A micro servo needs one carrier between its motor and its gears, clamped by four 1.4 mm screws (x = ±4.6, y = ±10) on a ledge in a case opening of 10.8 × 21.7 mm, with an upper cover whose round inner ends are 10.2 mm across about y = ±5.5 and start 1.6 above the ledge. From the ledge and the body's centre, it holds a motor at y = −6.2 (can 10 × 8 mm with the 8 along y, boss 4 × 0.6 mm, two M1.4 holes 7.2 apart, a 2.36 mm pinion up to 1.9), a 1.0 mm pin at y = −6.15 for a gear that sits at 3.5 on the floor of a 2.4 mm recess in its underside, its 8.43 mm wheel reaching down to 3.0, a 1.5 mm pin at y = −0.8 (31 N) with a 9.25 mm wheel from 1.0 to 1.8, and at y = 5.5 a 2 mm shaft (34 N) on a 3 × 0.3 mm washer, with a 7.6 mm potentiometer 5 below the ledge. The shaft's lug, 4 mm long and 1.3 thick, reaches down to 1.4 and must stop at 100° each way under 0.38 N m; assembly is by grippers, and tool slides are unwelcome.

All the gear centres depend on this piece, so its bores are reamed in one jig after moulding. PA6-GF30 gives stiff sockets and serves as the shaft's greased bearing: 34 N on 2 × 2.7 mm is only 6 MPa.

The plate is 1.6 mm thick. Two round pilots, 0.06 mm oversize, press lightly into the cover and centre it.

The 1.0 mm pin stands right above the motor's pinion, so a small bridge carries it. The bridge is open toward the wheel, for the mesh. The mould's core shuts off in that window, which saves a slide.

A nest 9.6 mm wide, 0.4 mm longer than round, lets the wheel be lowered in front of the bridge and slid under it before its pin goes in.

The front pilot's two ends are the stops. At stall the lug presses on them with about 36 MPa. Below, a keyed pocket and ribs seat the potentiometer, and a boss gives the 1.5 mm pin a socket 3.2 mm deep.

The part in CadQuery (millimetres):

```python
"""Gear deck. Heights count from the servo's underside; the case's ledge is at z = 17.1."""

import math
import cadquery as cq

WIDTH = 12
HIGH_SEAM = 18.7
WALL, THIN_WALL, DRAFT = 1, 0.8, 0.6
INSIDE_R, LEAD_IN, SMALL_LEAD_IN, ROOM = 0.3, 0.3, 0.15, 0.1  # inside corners, chamfers at seats and at pin holes, play of a loose part
OUTPUT_Y, MIDDLE_Y = 5.5, -0.8
REAR_Y, MOTOR_Y = -6.15, -6.2
TRAVEL = 100  # degrees each way to the stops; the pulse commands 60
GEAR_ROOM_W = 10.2
SOCKET_BOSS_D = 2.8
CHANNEL_D = 1.6
DECK_SEAT_W, DECK_SEAT_L, MILLED_R, SEAT_PLAY = 10.8, 21.7, 2.1, 0.08
SCREW_X = 4.6
SCREW_Y = 10
SCREW_HOLE_D = 1.5
SCREWS = [(sx * SCREW_X, sy * SCREW_Y) for sx in (-1, 1) for sy in (-1, 1)]
DECK_Z, DECK_FLOOR, DECK_PAD, THRUST_BOSS_H = 17.1, 17.9, 18.3, 0.1
PILOT_GRIP, FRONT_PILOT_TOP, REAR_PILOT_Y, REAR_ROOM_R = 0.06, 21.4, -7.6, 4.1
BRIDGE_Z, BRIDGE_TOP, BRIDGE_D, BRIDGE_FRONT_Y, NOSE_D, NOSE_TOP, CHAMBER_D, SHUT_OFF = 19.2, 20, 4.9, -5.65, 2.1, 20.6, 3.3, 3
NEST_R, NEST_OPEN_Y = 4.8, -3
RIM_W = DECK_SEAT_W / 2 - SEAT_PLAY - NEST_R
WHEEL_SLIDE = 0.4  # the first wheel is lowered this far forward, and slides back in its nest under the bridge
STOP_X, STOP_BACK_Y = 2.7, 2
JOURNAL_BOSS_D, JOURNAL_L, JOURNAL_RELIEF_D = 3.8, 3, 2.3
PIN_BOSS_W, PIN_BOSS_BACK, POCKET_Z, POCKET_WALL, RIB_T = 3.2, 1.3, 10.9, 0.85, 0.8
OUTPUT_Z = 23.2
PIN_GRIP = 0.01
MIDDLE_PIN_D, MIDDLE_PIN_Z = 1.5, 14.8
REAR_PIN_D, REAR_PIN_Z = 1, 19.65
JOURNAL_D = 2
JOURNAL_PLAY = 0.02
LUG_T = 1.3
LUG_R = 4
THRUST_D = 3
WASHER_Z = DECK_FLOOR - 0.2
MOTOR_BOSS_D = 4
MOTOR_HOLES = 7.2
POT_D = 7.6
POT_TOP = 12.1
POT_PLAY = 0.08
POT_CORNER_R = 0.4


def level(z, y=0):
    return cq.Workplane("XY", origin=(0, y, z))


def strip(z, width, back_y, front_y):
    """A rectangle across the deck, from back_y to front_y."""
    return level(z, (back_y + front_y) / 2).rect(width, front_y - back_y)


def turned(y, profile):
    """A round body about the vertical axis at y; the profile is given as (radius, z)."""
    return cq.Workplane("XZ", origin=(0, y, 0)).polyline(profile).close().revolve(360, (0, 0, 0), (0, 1, 0))


def pot_outline(z, grow=0):
    """Round toward the end of the case, square on the side of the legs."""
    r = POT_D / 2 + grow
    flat = r - POT_CORNER_R - grow
    return (
        level(z, OUTPUT_Y)
        .moveTo(-r, 0)
        .lineTo(-r, -flat)
        .tangentArcPoint((-flat, -r), relative=False)
        .lineTo(flat, -r)
        .tangentArcPoint((r, -flat), relative=False)
        .lineTo(r, 0)
        .threePointArc((0, r), (-r, 0))
        .close()
    )


def lug_room():
    """What is open above the deck's floor: the lug swings inside the front pilot, whose two ends stop it."""
    face = LUG_T / 2 - (OUTPUT_Z - FRONT_PILOT_TOP) * math.tan(math.radians(DRAFT))
    depth = FRONT_PILOT_TOP - DECK_FLOOR
    room = level(FRONT_PILOT_TOP, OUTPUT_Y).circle(LUG_R + 2 * ROOM).extrude(-depth, taper=DRAFT)
    for side in (1, -1):
        stop = (
            level(FRONT_PILOT_TOP)
            .center(side * (STOP_X + LUG_R) / 2, -face - LUG_R / 2)
            .rect(LUG_R, LUG_R)
            .extrude(-depth, taper=-DRAFT)
            .rotate((0, 0, 0), (0, 0, 1), side * (90 - TRAVEL))
            .translate((0, OUTPUT_Y, 0))
        )
        room = room.cut(stop)
    return (
        room
        .union(strip(FRONT_PILOT_TOP, WIDTH, NEST_OPEN_Y, STOP_BACK_Y).extrude(-depth, taper=DRAFT))
        .union(strip(FRONT_PILOT_TOP, 2 * STOP_X, NEST_OPEN_Y, OUTPUT_Y).extrude(-depth, taper=DRAFT))
        .faces("<Z").edges().fillet(INSIDE_R)
    )


def motor_chamber():
    """The seat of the motor's boss, and the room above it in which its pinion turns."""
    slope = math.tan(math.radians(SHUT_OFF))
    return turned(MOTOR_Y, [
        (0, DECK_Z),
        (MOTOR_BOSS_D / 2 + SMALL_LEAD_IN, DECK_Z),
        (MOTOR_BOSS_D / 2, DECK_Z + SMALL_LEAD_IN),
        (MOTOR_BOSS_D / 2, DECK_FLOOR),
        (CHAMBER_D / 2 - (DECK_FLOOR - DECK_Z) * slope, DECK_FLOOR),
        (CHAMBER_D / 2 - (BRIDGE_Z - DECK_Z) * slope, BRIDGE_Z),
        (0, BRIDGE_Z),
    ])


# Plate, which the case screws clamp between the case's ledge and the top cover
deck = (
    level(DECK_Z)
    .sketch()
    .rect(DECK_SEAT_W - 2 * SEAT_PLAY, DECK_SEAT_L - 2 * SEAT_PLAY)
    .vertices()
    .fillet(MILLED_R - SEAT_PLAY)
    .finalize()
    .extrude(HIGH_SEAM - DECK_Z, taper=DRAFT)
)
deck = deck.cut(level(DECK_Z).pushPoints(SCREWS).circle(CHANNEL_D / 2).extrude(HIGH_SEAM - DECK_Z, taper=-DRAFT))

# Two pilots, a light press in the round ends of the top cover
pilot_r = (GEAR_ROOM_W + PILOT_GRIP) / 2
for side, top in ((1, FRONT_PILOT_TOP), (-1, BRIDGE_TOP)):
    pilot = (
        level(HIGH_SEAM)
        .moveTo(-side * pilot_r, 0)
        .lineTo(side * pilot_r, 0)
        .lineTo(side * pilot_r, side * OUTPUT_Y)
        .threePointArc((0, side * (OUTPUT_Y + pilot_r)), (-side * pilot_r, side * OUTPUT_Y))
        .close()
        .extrude(top - HIGH_SEAM, taper=DRAFT)
        .faces(">Z").edges().chamfer(LEAD_IN)
    )
    deck = deck.union(pilot)

# Rooms over the motor's screws and for the lug, and the nest that holds the first wheel until its pin is in
rear_room = (
    strip(FRONT_PILOT_TOP, WIDTH, REAR_PILOT_Y, STOP_BACK_Y / 2)
    .extrude(DECK_PAD - FRONT_PILOT_TOP, taper=DRAFT)
    .union(level(FRONT_PILOT_TOP, -OUTPUT_Y).circle(REAR_ROOM_R).extrude(DECK_PAD - FRONT_PILOT_TOP, taper=DRAFT))
    .faces("<Z").edges().fillet(INSIDE_R)
)
nest = (
    level(FRONT_PILOT_TOP, MIDDLE_Y + WHEEL_SLIDE / 2)
    .slot2D(WHEEL_SLIDE + 2 * NEST_R, 2 * NEST_R, 90)
    .extrude(DECK_FLOOR - FRONT_PILOT_TOP, taper=DRAFT)
)
deck = deck.cut(rear_room).cut(lug_room()).cut(nest)

# A low rim along each side closes the seam behind the case's edge
for side in (-1, 1):
    rim = (
        level(DECK_Z)
        .center(side * (NEST_R + RIM_W / 2), 0)
        .rect(RIM_W, DECK_SEAT_L - 2 * MILLED_R)
        .extrude(HIGH_SEAM - DECK_Z, taper=DRAFT)
    )
    deck = deck.union(rim)

# Bridge that carries the rear pin over the motor pinion; it is open toward the first wheel
bridge_h = BRIDGE_TOP - DECK_PAD
bridge = (
    level(DECK_PAD, MOTOR_Y)
    .circle(BRIDGE_D / 2)
    .extrude(bridge_h, taper=DRAFT)
    .cut(strip(DECK_PAD, WIDTH, BRIDGE_FRONT_Y, BRIDGE_FRONT_Y + BRIDGE_D).extrude(bridge_h, taper=-DRAFT))
    .union(strip(DECK_PAD, 2 * RIB_T, -OUTPUT_Y - REAR_ROOM_R - INSIDE_R, BRIDGE_FRONT_Y).extrude(bridge_h, taper=DRAFT))
)
deck = (
    deck
    .union(bridge)
    .union(level(BRIDGE_Z, REAR_Y).circle(NOSE_D / 2).extrude(NOSE_TOP - BRIDGE_Z))
    .cut(motor_chamber())
    .cut(level(DECK_PAD, MOTOR_Y).rarray(MOTOR_HOLES, 1, 2, 1).circle(SCREW_HOLE_D / 2).extrude(DECK_Z - DECK_PAD))
)

# Pocket that keys the potentiometer, the ribs that it seats on, and the boss of the middle pin
deck = (
    deck
    .union(pot_outline(DECK_Z, POT_PLAY + POCKET_WALL).extrude(POCKET_Z - DECK_Z, taper=DRAFT))
    .cut(pot_outline(DECK_Z, POT_PLAY).extrude(POCKET_Z - DECK_Z, taper=-DRAFT))
    .cut(pot_outline(POCKET_Z, POT_PLAY + LEAD_IN).extrude(LEAD_IN, taper=45))
)
ribs = (
    level(DECK_Z, OUTPUT_Y)
    .circle(JOURNAL_BOSS_D / 2)
    .extrude(POT_TOP - DECK_Z, taper=DRAFT)
    .union(level(DECK_Z, OUTPUT_Y).rect(POT_D + THIN_WALL, RIB_T + ROOM).extrude(POT_TOP - DECK_Z, taper=DRAFT))
    .union(level(DECK_Z, OUTPUT_Y).rect(RIB_T + ROOM, POT_D + THIN_WALL).extrude(POT_TOP - DECK_Z, taper=DRAFT))
)
boss_back_y = MIDDLE_Y - PIN_BOSS_BACK
boss_front_y = OUTPUT_Y - POT_D / 2 - POCKET_WALL / 2
pin_boss = (
    level(DECK_Z, (boss_back_y + boss_front_y) / 2)
    .sketch()
    .rect(PIN_BOSS_W, boss_front_y - boss_back_y)
    .vertices("<Y")
    .fillet(WALL)
    .finalize()
    .extrude(MIDDLE_PIN_Z - THIN_WALL - DECK_Z, taper=DRAFT)
)
deck = deck.union(ribs).union(pin_boss)

# Journal of the output's stem with the recess for its washer, and the sockets that the pins are pressed into
journal = (JOURNAL_D + JOURNAL_PLAY) / 2
deck = deck.cut(turned(OUTPUT_Y, [
    (0, POT_TOP),
    (JOURNAL_RELIEF_D / 2, POT_TOP),
    (journal + ROOM, WASHER_Z - JOURNAL_L),
    (journal, WASHER_Z - JOURNAL_L),
    (journal, WASHER_Z - SMALL_LEAD_IN / math.tan(math.radians(30))),
    (journal + SMALL_LEAD_IN, WASHER_Z),
    (THRUST_D / 2 + ROOM, WASHER_Z),
    (THRUST_D / 2 + ROOM, DECK_FLOOR),
    (0, DECK_FLOOR),
]))
deck = deck.union(level(DECK_FLOOR, MIDDLE_Y).circle(SOCKET_BOSS_D / 2).extrude(THRUST_BOSS_H))
for d, y, z, mouth, cone in (
    (MIDDLE_PIN_D, MIDDLE_Y, MIDDLE_PIN_Z, DECK_FLOOR + THRUST_BOSS_H, SMALL_LEAD_IN),
    (REAR_PIN_D, REAR_Y, REAR_PIN_Z, NOSE_TOP, ROOM),
):
    socket = (d - PIN_GRIP) / 2
    deck = deck.cut(turned(y, [(0, z), (socket, z), (socket, mouth - cone), (socket + cone, mouth), (0, mouth)]))

result = deck
```
